When one battery module is lowered onto another, this contact must join their earths at least 2 mm before the power pins touch, which are 15.5 mm long from the same plastic shoulder. Measured from that shoulder, the mating socket has a spring band for a 5.7 mm pin, narrowest at 10.7 mm, in a bore that ends at 19.9 mm; on the other side the plastic that holds the contact is 8 mm deep, weld nuts nearby reach 11 mm, insulating barriers stand 7.1 mm from the axis, and an M5 cable lug has to be attached. It may take a 100 N knock on its tip, lives in garages and sheltered yards, and is made 30,000 times a year.

Length decides the order of contact. At 18.5 mm this pin leads the power pins by 3 mm and still ends 1.4 mm short of the bore's bottom.

I turn it from C360 brass, which cuts cleanly, and plate it with gold over nickel so that the contact stays good in damp air.

- The nose is 5.7 mm thick, as the band asks, with a 1.5 mm radius to lead it in.
- A 100 N knock on the tip gives 100 x 18.5 / 18.2 = 102 MPa at the root, about a third of the yield of half-hard bar.
- The 9 mm seat is knurled against turning when the lug is tightened. A 7.5 mm neck across it fills with plastic and stops the pin from being pushed out.
- The 10.5 mm shank ends 20 mm behind the shoulder, so the lug lies 9 mm clear of the weld nuts. It has an M5 thread 10 mm deep.

CAD program (OpenSCAD, mm):

```openscad
// Earth pin.

$fn = 96;

PIN_D = 5.7;
PIN_TIP_R = 1.5;
EARTH_PIN_L = 18.5;
SEAT_D = 9;
SEAT_L = 8;
SHANK_D = 10.5;
SHANK_L = 20;
NECK_D = 7.5;
NECK_ZS = [-6, -4];
// M5 in each contact's back
LUG_THREAD = 10;
LUG_DRILL = 13;

eps = 0.01;

// Shank, knurled seat and nose. The housing locks in the knurl and in the neck across it.
module contact(d, length, tip_r) {
    shank = SHANK_D / 2;
    seat = SEAT_D / 2;
    neck = NECK_D / 2;
    low = NECK_ZS[0];
    high = NECK_ZS[1];
    tip = [for (i = [0:24]) let (a = i * 90 / 24)
        [d / 2 - tip_r + tip_r * cos(a), length - tip_r + tip_r * sin(a)]];

    rotate_extrude()
        polygon(concat(
            [[0, -SHANK_L], [shank, -SHANK_L], [shank, -SEAT_L], [seat, -SEAT_L],
             [seat, low], [neck, low], [neck, high], [seat, high],
             [seat, 0], [d / 2, 0]],
            tip,
            [[0, length]]
        ));
}

module tapped_contact(d, length, tip_r) {
    difference() {
        contact(d, length, tip_r);
        translate([0, 0, -SHANK_L - eps]) {
            cylinder(r = 2.5, h = LUG_THREAD + eps);
            cylinder(r = 2.1, h = LUG_DRILL + eps);
        }
    }
}

tapped_contact(PIN_D, EARTH_PIN_L, PIN_TIP_R);
```
